Rear shell of the display housing on an exercise bike; 20,000 a year, indoors. Datum: hand shaft's centre at the bike's centre plane; y up the display, z away from the rider.

- The front shell meets it at z = 0, with a rim 160 mm wide from y = -116 to 197.
- Tapping screws 4.2 x 19 go from behind into the front shell at (±58, -52) and (±58, 112), through a steel frame whose rear face is at z = -38.
- On the shaft turns a pulley, 109 mm across with its belt. Brackets 28 mm across turn where the shaft leaves the sides.
- The supporting column, 80 mm wide and 146 mm deep, leaves downward and back, 53.5° from the parting plane. Its axis points at the shaft's centre, and its top end stops 28 mm short of it.
- A holder for two AA cells, 58 x 32 x 15.5 mm, sits at x = -1.3, y = 138 behind an 88 x 42 mm door with two M3 screws 76 mm apart. Users open it often.

It carries no load beyond handling.

This is a closed shape with many seats and no real load, so I mould it in ABS with a 2.5 mm wall and drafted sides.

One depth for the whole shell would be bulky. The upper part is 42 mm deep, enough for the cells. Round the pulley a belly goes to 72 mm, and the nearest wall, above the column's notch, stays 17 mm from the belt. An 83 mm wide notch lets the column out with at least 0.6 mm each side, and half-round cuts on a 32 mm circle leave 2 mm round the brackets.

Four sunk screw seats reach 38 mm past the rim to the steel frame. The short screws then clamp 2.5 mm of plastic and the frame to the front shell.

The cell holder lies in a pocket 16 mm deep. The door's screws run in brass inserts, since threads cut in ABS would wear with each change of cells. A small opening passes the battery plug.

CAD program (CadQuery, mm):

```python
"""Meter back."""

from math import radians, sin, tan
import cadquery as cq

BRACKET_D = 28
METER_WALL = 2.5
FACE = 69
BACK_DEEP = 42
BELLY_DEEP = 72
METER_ROWS = [(0, 80, -116, 197, 62), (30, 77.5, -108, 191, 58), (52, 75, -94, 185, 50), (64, 72.5, -78, 180, 38), (FACE, 70, -66, 176, 28)]  # height, half width, foot, top, corner
SHELL_SCREWS = [(x, y) for x in (-58, 58) for y in (-52, 112)]
SHELL_JOINT = 38
BATTERY_Y = 138
BATTERY_DEEP = 16
DOOR_SCREW_X = 38
DOOR_INSERT = (3, 4, 6)


def outline(points, base=0):
    """A closed wire at height base from corners (x, y) or (x, y, radius)."""
    ends = []
    for before, corner, after in zip([points[-1], *points], points, [*points[1:], points[0]]):
        p, r = cq.Vector(*corner[:2]), corner[2] if len(corner) > 2 else 0
        u, v = (cq.Vector(*before[:2]) - p).normalized(), (cq.Vector(*after[:2]) - p).normalized()
        half = u.getAngle(v) / 2
        arc = (p + u * (r / tan(half)), p + (u + v) * (r / 2 / tan(half) / (1 + sin(half))), p + v * (r / tan(half)))
        ends.append([(q.x, q.y) for q in arc] + [r])
    wire = cq.Workplane("XY", origin=(0, 0, base)).moveTo(*ends[-1][2])
    for start, middle, end, r in ends:
        wire = wire.lineTo(*start)
        if r:
            wire = wire.threePointArc(middle, end)
    return wire.close()


def rectangle(w, h, r):
    return [(-w / 2, -h / 2, r), (w / 2, -h / 2, r), (w / 2, h / 2, r), (-w / 2, h / 2, r)]


def pad(points, height, lean=1, edge=0, inset=0, base=0):
    """An outline raised from base to height with draft and a round top edge; inset gives the room inside a wall."""
    wire = outline(points, base)
    if inset:
        wire = wire.offset2D(-inset, "intersection")
    body = wire.extrude(height - inset - base, taper=lean)
    if edge > inset:
        body = body.faces(">Z").edges().fillet(edge - inset)
    return body


def hanging(body, x, y, z):
    """A pad turned upside down, with its base at (x, y, z)."""
    return body.rotate((0, 0, 0), (1, 0, 0), 180).translate((x, y, z))


def turned(profile):
    """A solid of revolution about z, from corners (r, z)."""
    return cq.Workplane("XZ").polyline(profile).close().revolve(360, (0, 0, 0), (0, 1, 0))


def peg_of(d, start, end, lean=0.7):
    """A round post that is d across at start and widens toward end."""
    return turned([(0, start), (d / 2, start), (d / 2 + abs(end - start) * tan(radians(lean)), end), (0, end)])


def well(mouth, floor, hole=4.5):
    """A sunk screw seat that reaches from a cover's outside down to floor: its body and its hole."""
    seat, top = floor + 2.5, mouth + 12
    way = turned([
        (0, floor - 1),
        (hole / 2, floor - 1),
        (hole / 2, seat),
        (9 / 2, seat),
        (9 / 2 + (top - seat) * tan(radians(0.7)), top),
        (0, top),
    ])
    return peg_of(13, floor, mouth), way


def meter_outline(half, foot, top, corner):
    return [(-half + 2, foot, corner), (half - 2, foot, corner), (half, top, half - 2), (-half, top, half - 2)]


def shaft_way():
    return cq.Workplane("YZ").circle((BRACKET_D + 4) / 2).extrude(100, both=True)


def back_body(inset=0):
    """The rear shell's outside or, inset, the room in it."""
    belly = [(-76, -114, 60), (76, -114, 60), (77, 64, 40), (-77, 64, 40)]
    pocket = hanging(
        pad(rectangle(62 + 2 * inset, 36 + 2 * inset, 2 + inset), BATTERY_DEEP + 1 + inset),
        0, BATTERY_Y, BACK_DEEP + 1,
    )
    return (
        pad(meter_outline(*METER_ROWS[0][1:]), BACK_DEEP, 9, 12, inset)
        .union(pad(belly, BELLY_DEEP, 3, 10, inset))
        .cut(pocket)
    )


def back_notch():
    return pad([(-41.5, -130), (41.5, -130), (41.5, 44, 12), (-41.5, 44, 12)], BELLY_DEEP + 2, 0.6, base=-1)


def back_wells():
    return [
        [shape.translate((x, y, 0)) for shape in well((BELLY_DEEP if y < 0 else BACK_DEEP) - 2.4, -SHELL_JOINT)]
        for x, y in SHELL_SCREWS
    ]


shell = back_body().cut(back_body(METER_WALL))
for body, hole in back_wells():
    shell = shell.union(body).cut(hole)

foot = BACK_DEEP - DOOR_INSERT[2] - 2
for side in (1, -1):
    x = side * DOOR_SCREW_X
    boss = peg_of(2 * DOOR_INSERT[1], foot, BACK_DEEP - 1).translate((x, BATTERY_Y, 0))
    # ties the insert's boss to the battery pocket
    tie = hanging(pad(rectangle(4, 4, 0), BACK_DEEP - 1 - foot), x - side * 4, BATTERY_Y, BACK_DEEP - 1)
    insert = cq.Workplane("XY", origin=(x, BATTERY_Y, foot)).circle(DOOR_INSERT[1] / 2).extrude(BACK_DEEP - foot)
    shell = shell.union(boss).union(tie).cut(insert)

# passes the battery plug; its leads stay beside the holder
shell = shell.cut(hanging(pad(rectangle(6.6, 10, 1), 5), 27.2, BATTERY_Y, BACK_DEEP - BATTERY_DEEP + 1))
shell = shell.cut(back_notch()).cut(shaft_way())

result = shell
```
